A lift-out tray supports the lower electrode of a blotting unit and goes to the sink with it. Datum: middle of the housing's well floor, which is 260×279 mm.

- Electrode: 178×192×0.8 mm, upper face at z 24. Its 3.2 mm holes, 21×27 at 6.35 mm pitch, must stay open.
- Clamping frame: 256×277 mm with a 166×176 mm window, underside at z 24, with M4×12 screws at x ±95, y 0 and ±70.5, and at y ±100, x 0 and ±70.5. Fingers hook under its long edges to lift everything.
- Two chimneys on the floor at (±79, 38.1): 15 mm high, 22 mm across at the top, 23 mm at the foot. The left one bears a socket, top at z 17.5, for a 4 mm pin hanging from the electrode to z 5. Keep drips off it.
- Four lid stops may land at (±119, ±119), z 23.9.

The load is 23 N, plus a 10 N roller. Buffer has 20% methanol. We need 1,500 yearly.

Glass-filled polypropylene shrugs off buffer and methanol and is stiff enough for an open grid. Injection moulding forms the grid, legs and bosses in one straight pull; the twelve bosses are tapped M4 afterwards.

The deck is 250 mm wide, so the frame overhangs it by 3 mm at each side as a finger grip. The recess is 0.7 mm deep for the 0.8 mm electrode, so the frame pinches it, and it leaves 0.8 mm of play all round. Below it, ribs that reach 16 mm under the deck's top run midway between rows of holes: every third row crosswise, plus two lengthwise. They back the plate under the roller. They clear the holes by 0.5 mm when the plate lies in the middle, but cover 0.3 mm of some when it lies at the end of its play.

Eight 8 mm legs stand on the well's floor. Two bells, 25 mm at the mouth, reach to 1 mm above it. They shield the socket, and they meet the chimneys 14 mm before the tray is down, while the pin enters at 12.5 mm, so the pin is guided first. The top of each bell lies under the edge of one hole, by 0.7 mm, or 1.5 mm at the end of the plate's play. 
So the part as drawn does not keep every hole open, as it must. The ribs' upper edges need a bevel 0.4 mm wide and 1 mm deep, and the bells' rims one 1.6 mm wide and 3 mm deep on the side toward the holes. Both then clear the holes by 0.1 mm even at the end of the plate's play, and 1.4 mm of each rib and 0.7 mm of the rim still bear on the plate. The bevels face up into the open grid, so the straight pull still forms them. The model below does not have them yet.

The model, in CadQuery:

```python
"""Tray. A deck on legs, with an open grid under the anode, which is the lower electrode.

The origin is the middle of the deck's top, 23.9 above the well's floor. FLOOR_Z and ANODE_Z are heights in the housing.
"""

from math import radians, tan
import cadquery as cq

WALL = 3
RIB_DRAFT = 0.5
FLOOR_Z = 29
CHIMNEY_D = 22
RIB_T = 1.9
ANODE_Z = 53
TRAY_CORNER_R = 8
FRAME_SIZE = (256, 277)
WINDOW = (166, 176)
FINGER_LIP = 3  # the frame overhangs the tray at both sides, to lift it out by
ANODE_SIZE, ANODE_T, ANODE_PLAY, ANODE_PINCH = (178, 192), 0.8, 1.6, 0.1
ANODE_PITCH = 6.35
TERMINAL = (-79, 6 * ANODE_PITCH)
FRAME_SCREWS = [(s * 95, k * 70.5) for s in (-1, 1) for k in (-1, 0, 1)] + [(k * 70.5, s * 100) for s in (-1, 1) for k in (-1, 0, 1)]
M4_BOSS = 8
M4_DEPTH = 11
GRID_DEPTH, LEG_D, LEG_PITCHES, BELL_BORE = 16, 8, ((224, 230), (174, 184)), CHIMNEY_D + 3
DECK_Z = ANODE_Z - ANODE_PINCH
TRAY_SIZE, RECESS = (FRAME_SIZE[0] - 2 * FINGER_LIP, FRAME_SIZE[1]), ANODE_T - ANODE_PINCH
CHIMNEYS = [TERMINAL, (-TERMINAL[0], TERMINAL[1])]


def corners(pitch):
    return [(i * pitch[0] / 2, j * pitch[1] / 2) for j in (-1, 1) for i in (-1, 1)]


def slope(angle):
    return tan(radians(angle))


def drafted(size, tip, root, radius=0, grow=0):
    """A prism that has this outline, grown by grow, at the height tip and widens toward root."""
    height = abs(root - tip)
    margin = grow + height * slope(RIB_DRAFT)
    outline = cq.Sketch().rect(size[0] + 2 * margin, size[1] + 2 * margin)
    if radius:
        outline = outline.vertices().fillet(radius + margin).reset()
    prism = cq.Workplane("XY").placeSketch(outline).extrude(height, taper=RIB_DRAFT)
    if tip < root:
        prism = prism.mirror("XY")
    return prism.translate((0, 0, root))


def peg(diameter, tip, root):
    """A round boss or core pin that widens from tip to root."""
    height = abs(root - tip)
    direction = cq.Vector(0, 0, 1 if root > tip else -1)
    return cq.Solid.makeCone(diameter / 2, diameter / 2 + height * slope(RIB_DRAFT), height, cq.Vector(0, 0, tip), direction)


def at(points, shape):
    """A copy of the shape at each of the points."""
    return cq.Workplane("XY").pushPoints(points).eachpoint(lambda loc: shape.moved(loc))


w, d, root, floor = TRAY_SIZE[0] / 2, TRAY_SIZE[1] / 2, -WALL, FLOOR_Z - DECK_Z
u, v = WINDOW[0] / 2 + 1, WINDOW[1] / 2 + 1
depth, thickness = 8, 2
narrow = depth * slope(RIB_DRAFT)

tray = (
    drafted(TRAY_SIZE, -depth, 0, TRAY_CORNER_R, grow=-narrow)
    .cut(drafted(TRAY_SIZE, root, -depth, TRAY_CORNER_R, grow=-thickness - narrow))
    .union(drafted((2 * u + 4, 2 * v + 4), -GRID_DEPTH, 0, 4, grow=-GRID_DEPTH * slope(RIB_DRAFT)))
    .cut(drafted((2 * u, 2 * v), 0, -GRID_DEPTH, 2))
)

# Ribs lie between the anode's rows of holes
for k in range(8):
    y = (3 * k - 10.5) * ANODE_PITCH
    reach = w - 1 if k in (1, 6) else u + 1
    tray = tray.union(drafted((2 * reach, RIB_T), -GRID_DEPTH, -RECESS).translate((0, y, 0)))
for x in (-3.5 * ANODE_PITCH, 3.5 * ANODE_PITCH):
    tray = tray.union(drafted((RIB_T, 2 * (d - 1)), -GRID_DEPTH, -RECESS).translate((x, 0, 0)))

# Bells find the base's chimneys before the pin meets its socket, and keep drips off it
mouth = floor + 1
bore = peg(BELL_BORE - 2 * abs(mouth) * slope(RIB_DRAFT), 0, mouth)
bell = peg(BELL_BORE + 2 * RIB_T, mouth, -RECESS)
for x, y in CHIMNEYS:
    place = cq.Location(cq.Vector(x, y, 0))
    # The deck and the tops of the ribs stay where they cross the bore; the anode covers the rest, where its pin hangs through
    lid = tray.intersect(
        cq.Workplane("XY").box(BELL_BORE + 2, BELL_BORE + 2, WALL, centered=(True, True, False)).translate((x, y, root))
    )
    hollow = cq.Workplane(obj=bore.moved(place)).cut(lid)
    tray = tray.union(cq.Workplane(obj=bell.moved(place))).cut(hollow)

tray = tray.cut(
    cq.Workplane("XY").box(ANODE_SIZE[0] + ANODE_PLAY, ANODE_SIZE[1] + ANODE_PLAY, RECESS, centered=(True, True, False)).translate((0, 0, -RECESS))
)

screw_hole = cq.Solid.makeCylinder(2, -root * 4, cq.Vector(0, 0, 4 * root))
tray = tray.union(at(FRAME_SCREWS, peg(M4_BOSS, -M4_DEPTH, root))).cut(at(FRAME_SCREWS, screw_hole))

legs = [place for pitch in LEG_PITCHES for place in corners(pitch)]
tray = tray.union(at(legs, peg(LEG_D, floor, root))).cut(at(legs, peg(LEG_D / 2, root, floor)))

result = tray
```
